Each joint housing of a small bench robot ends in an open barrel with a circuit board inside. A cover has to close it and come off quickly for service.

Datum: the upper face of the board's carrier plate, z = 0, on the barrel's axis.

- Barrel: 70 mm outside, 66 mm bore. Its end is cut at 30° to square, crosses the axis at z = −25 and is highest towards +x.
- Two M3 threads in the carrier at x = 0, y = ±25.
- The board is 62 mm across at z = 5, with notches 11 mm wide round both screw axes. Parts and cable ties near its middle rise to z = 13.7.
- The cover must centre itself on the barrel and sit flush with it.
- Load: a hand's push. People work beside it, so no sharp edges.
- Dry indoor use, painted white to match.
- 200 a year.

The cover carries almost nothing but must follow a slanted seam and reach two screws deep inside. I print it in PA12 powder: 200 a year is few for a mould, and the deep screw wells need no draft.

The wall is 2 mm. The ceiling lies at z = 14.5, which clears the tallest cable tie by 0.8 mm. The outer edge has an 8 mm radius and the inner one 6 mm, so the wall stays even round the corner.

A lip of 65.5 mm enters the 66 mm bore by 2.5 mm and centres the cap. The rims stay 0.3 mm apart, so the bosses seat on the carrier before the seam closes.

The two bosses are 9.4 mm across and pass the board's notches with 0.8 mm to spare all round. Each has a 6.2 mm well down to a 3 mm floor, so a short M3 screw clamps close to the carrier and its head is sunk out of reach.

CAD program (build123d, mm):

```python
"""Cap, as it sits on its housing. z = 0 is the housing's far end; the carrier's upper face, the brief's datum, lies at z = 98."""

import math
from build123d import *

NECK = 52  # height of the axis of the housing's side branch, from which the seam and the cap's top are set
SHELL_D = 70
SHELL_WALL = 2
SHELL_BORE = SHELL_D - 2 * SHELL_WALL
SEAM_Z, SEAM_SLANT, SEAM_GAP = NECK + 21, 30, 0.3
LIP_D, LIP_BORE, LIP_HEIGHT = 65.5, 63, 2.5
CAP_TOP, CAP_EDGE = NECK + 62.5, 8
CAP_SCREW_PCD, CAP_HOLE, CAP_BOSS, CAP_FLOOR = 50, 6.2, 9.4, 3
MOTOR_TOP = 74
BRAKE_LENGTH = 12
BRAKE_TOP = MOTOR_TOP + BRAKE_LENGTH
LONG_POST = 10
CARRIER_Z = BRAKE_TOP + LONG_POST
CARRIER_THICK = 2
CARRIER_TOP = CARRIER_Z + CARRIER_THICK
CLEAR = {1.6: 1.8, 2: 2.4, 2.5: 2.9, 3: 3.4, 4: 4.5, 5: 5.5}
UP = (Align.CENTER, Align.CENTER, Align.MIN)
DOWN = (Align.CENTER, Align.CENTER, Align.MAX)
FLIP = Rot(180, 0, 0)


def polar(r, angle, z=0):
    return Vector(r * math.cos(math.radians(angle)), r * math.sin(math.radians(angle)), z)


def bolt_circle(pcd, count, z, start=0, under=False):
    return [Rot(0, 0, start + 360 * k / count) * Pos(pcd / 2, 0, z) * (FLIP if under else Pos()) for k in range(count)]


CAP_SCREWS = bolt_circle(CAP_SCREW_PCD, 2, CARRIER_TOP + CAP_FLOOR, 90)


def chamfered(section):
    """The corners of a section given as (diameter, z) or (diameter, z, chamfer), as (radius, z)."""
    corners, out = [Vector(p[0] / 2, p[1]) for p in section], []
    for k, corner in enumerate(corners):
        if len(section[k]) < 3:
            out.append(corner)
        else:
            out += [corner + (other - corner).normalized() * section[k][2] for other in (corners[k - 1], corners[(k + 1) % len(corners)])]
    return [(p.X, p.Y) for p in out]


def half_section(section):
    with BuildSketch(Plane.XZ) as sketch:
        with BuildLine():
            Polyline(chamfered(section), close=True)
        make_face()
    return sketch.sketch


def ring_section(bore, d, z0, z1, edge=0):
    return [(*p, edge) if edge else p for p in ((bore, z0), (d, z0), (d, z1), (bore, z1))]


def holes(places, d, depth):
    with Locations(*places):
        Cylinder(d / 2, depth, align=DOWN, mode=Mode.SUBTRACT)


def seam(lift=0):
    return Plane((0, 0, SEAM_Z + lift), z_dir=polar(1, 90 + SEAM_SLANT).rotate(Axis.X, 90))


with BuildPart() as room:
    with Locations((0, 0, CAP_TOP - SHELL_WALL)):
        Cylinder(SHELL_BORE / 2, CAP_TOP, align=DOWN)
    fillet(room.edges().sort_by(Axis.Z)[-1], CAP_EDGE - SHELL_WALL)
with BuildPart() as lip:  # it centres the cap in the barrel
    for d, low, high in ((LIP_D, -LIP_HEIGHT, SEAM_GAP), (SHELL_BORE + 1, SEAM_GAP, LIP_HEIGHT)):
        with BuildPart():
            revolve(half_section(ring_section(LIP_BORE, d, 0, CAP_TOP)), Axis.Z)
            split(bisect_by=seam(low), keep=Keep.TOP)
            split(bisect_by=seam(high), keep=Keep.BOTTOM)
with BuildPart() as cap:
    Cylinder(SHELL_D / 2, CAP_TOP, align=UP)
    fillet(cap.edges().sort_by(Axis.Z)[-1], CAP_EDGE)
    split(bisect_by=seam(SEAM_GAP), keep=Keep.TOP)
    add(room.part, mode=Mode.SUBTRACT)
    add(lip.part)
    with Locations(*bolt_circle(CAP_SCREW_PCD, 2, CARRIER_TOP, 90)):  # bosses down to the board carrier
        Cylinder(CAP_BOSS / 2, CAP_TOP - CARRIER_TOP - 1.5, align=UP)
    with Locations(*CAP_SCREWS):
        Cylinder(CAP_HOLE / 2, CAP_TOP, align=UP, mode=Mode.SUBTRACT)
    holes(CAP_SCREWS, CLEAR[3], CAP_FLOOR)

result = cap.part
```
